Job: keep twelve coils off the front end of a motor's steel core and hold their turns while a needle winds them. The motor runs from a 200 V class amplifier, with windings near 120 °C. Build 60,000 a year.

Measure from the core's end face and axis. The teeth are 4.2 mm wide and run from 18.1 to 25.2 mm radius. For the first 2 mm of depth the slots are 0.9 mm wider on every wall and have no tooth shoes. Film liners inside them stand 0.5 mm proud of the face. We want 2 mm of creepage from wire to steel.

The wire builds up 2.0 mm above its seat near the bore and 2.7 mm near the yoke. The needle needs 1.5 mm between teeth. Keep clear of the 34 mm bore and of a metal ring of 53.3 mm inside diameter, and stay under 4.5 mm high.

One ring with twelve saddles goes on in a single move and can't be fitted out of step, so it beats twelve loose pieces. It is injection-moulded in PBT-GF30, which stays stiff under wire tension and heat.

Each saddle is 0.8 mm thick, with R0.3 edges so that the wire isn't bent sharply. The wire thus reaches 2.8 mm above the steel near the bore and 3.5 near the yoke. Cheeks 2.8 mm high and a wall 3.9 mm high hold it. The cheeks are 7.4 mm wide, which leaves about 1.9 mm between neighbours for the needle.

Skirts 0.85 mm thick run 1.9 mm into the widened slots, behind the liners. With the liner's 0.5 mm and its 0.15 mm thickness, creepage is about 2.5 mm.

The wall's outside is 53.1 mm, 0.1 clear of the metal ring all round. A flat 0.3 mm deep gives the gate's stub room. Cheeks and wall have 0.5° of draft.

The part in CadQuery (millimetres):

```python
"""Tooth insulator. A ring of saddles on the teeth's ends. A wall and twelve cheeks hold the turns, and a skirt runs into each slot; z = 0 is the steel's face."""

import math
import cadquery as cq

MOULD_DRAFT = 0.5
HEAT_RING_ID = 53.3
HEAT_RING_PLAY = 0.1
HEAT_RING_EDGE = 0.2
TEETH = 12
TOOTH_W = 4.2
SHOE_U = 18.1
YOKE_U = 25.2
SLOT_R = 0.35
SLOT_BACK_R = 15
SKIRT_T = 0.85
SKIRT_L = 1.9
SKIRT_LIP = 3.4
CROWN_T, CROWN_R, CHEEK_T, CHEEK_W, CHEEK_H, WALL_H, GATE_FLAT = 0.8, 0.3, 0.85, 7.4, 2.8, 3.9, 0.3
HALF_PITCH, WALL_D = 180 / TEETH, HEAT_RING_ID - 2 * HEAT_RING_PLAY


def polar(radius, angle):
    return radius * math.cos(math.radians(angle)), radius * math.sin(math.radians(angle))


def lean(depth, draft):
    return depth * math.tan(math.radians(draft))


def rounded(corners):
    """A closed outline through (x, y, radius) corners."""
    bends = []
    for i, (x, y, radius) in enumerate(corners):
        corner = cq.Vector(x, y)
        back = (cq.Vector(*corners[i - 1][:2]) - corner).normalized()
        ahead = (cq.Vector(*corners[(i + 1) % len(corners)][:2]) - corner).normalized()
        half = back.getAngle(ahead) / 2
        reach = radius / math.tan(half)
        middle = corner + (back + ahead).normalized() * (radius / math.sin(half) - radius)
        bends.append((radius, *(p.toTuple()[:2] for p in (corner + back * reach, middle, corner + ahead * reach))))
    outline = cq.Workplane("XY").moveTo(*bends[-1][3])
    for radius, start, middle, end in bends:
        outline = outline.lineTo(*start)
        if radius:
            outline = outline.threePointArc(middle, end)
    return outline.close()


def across_slot(u, v, radius):
    """A corner of the tooth on the x axis, mirrored onto the next tooth."""
    return (*polar(math.hypot(u, v), 360 / TEETH - math.degrees(math.atan2(v, u))), radius)


def slot_wall(inset, near):
    """The corners of the slot between the tooth on the x axis and the next, or of a line that far inside it; near: its corners at the shoe."""
    yoke = YOKE_U - inset
    side = [*near, (yoke, TOOTH_W / 2 + inset, SLOT_R - inset)]
    return [*side, (yoke, lean(yoke, HALF_PITCH), SLOT_BACK_R - inset), *(across_slot(*corner) for corner in reversed(side))]


def slot_lining(outer, inner, lip):
    """The section of a strip that follows the slot's wall between two insets."""
    outside, inside = (slot_wall(inset, [(SHOE_U + inset, lip, 0), (SHOE_U + inset, TOOTH_W / 2 + inset, SLOT_R - inset)]) for inset in (outer, inner))
    return rounded([*outside, *reversed(inside)])


def slot_backs():
    """The line that runs round the backs of all twelve slots."""
    corner = YOKE_U / math.cos(math.radians(HALF_PITCH))
    return rounded([(*polar(corner, (2 * k + 1) * HALF_PITCH), SLOT_BACK_R) for k in range(TEETH)])


cheek = (
    cq.Workplane("XY", origin=(SHOE_U - CHEEK_T / 2, 0, 0))
    .placeSketch(cq.Sketch().rect(CHEEK_T, CHEEK_W).vertices().fillet(CROWN_R))
    .extrude(CHEEK_H, taper=MOULD_DRAFT)
)
skirt = slot_lining(-SKIRT_T, 0, SKIRT_LIP).extrude(-SKIRT_L)
saddle = (
    cq.Workplane("XY", origin=(SHOE_U - CHEEK_T / 2, 0, 0))
    .box(YOKE_U - SHOE_U + CHEEK_T, TOOTH_W, CROWN_T, centered=(False, True, False))
    .edges("|X and >Z")
    .fillet(CROWN_R)
    .union(cheek)
)

gate = (
    cq.Workplane(cq.Plane(origin=(WALL_D / 2 - GATE_FLAT, 0, 0), xDir=(0, 1, 0), normal=(1, 0, lean(1, MOULD_DRAFT))))
    .rect(WALL_D, WALL_D)
    .extrude(1)
)
insulator = (
    cq.Workplane(obj=cq.Solid.makeCone(WALL_D / 2, WALL_D / 2 - lean(WALL_H, MOULD_DRAFT), WALL_H))
    .edges(">Z")
    .chamfer(HEAT_RING_EDGE)
    .cut(gate)
    .cut(slot_backs().extrude(WALL_H, taper=-MOULD_DRAFT))
)
for k in range(TEETH):
    for part in (saddle, skirt):
        insulator = insulator.union(part.rotate((0, 0, 0), (0, 0, 1), k * 360 / TEETH))

result = insulator
```
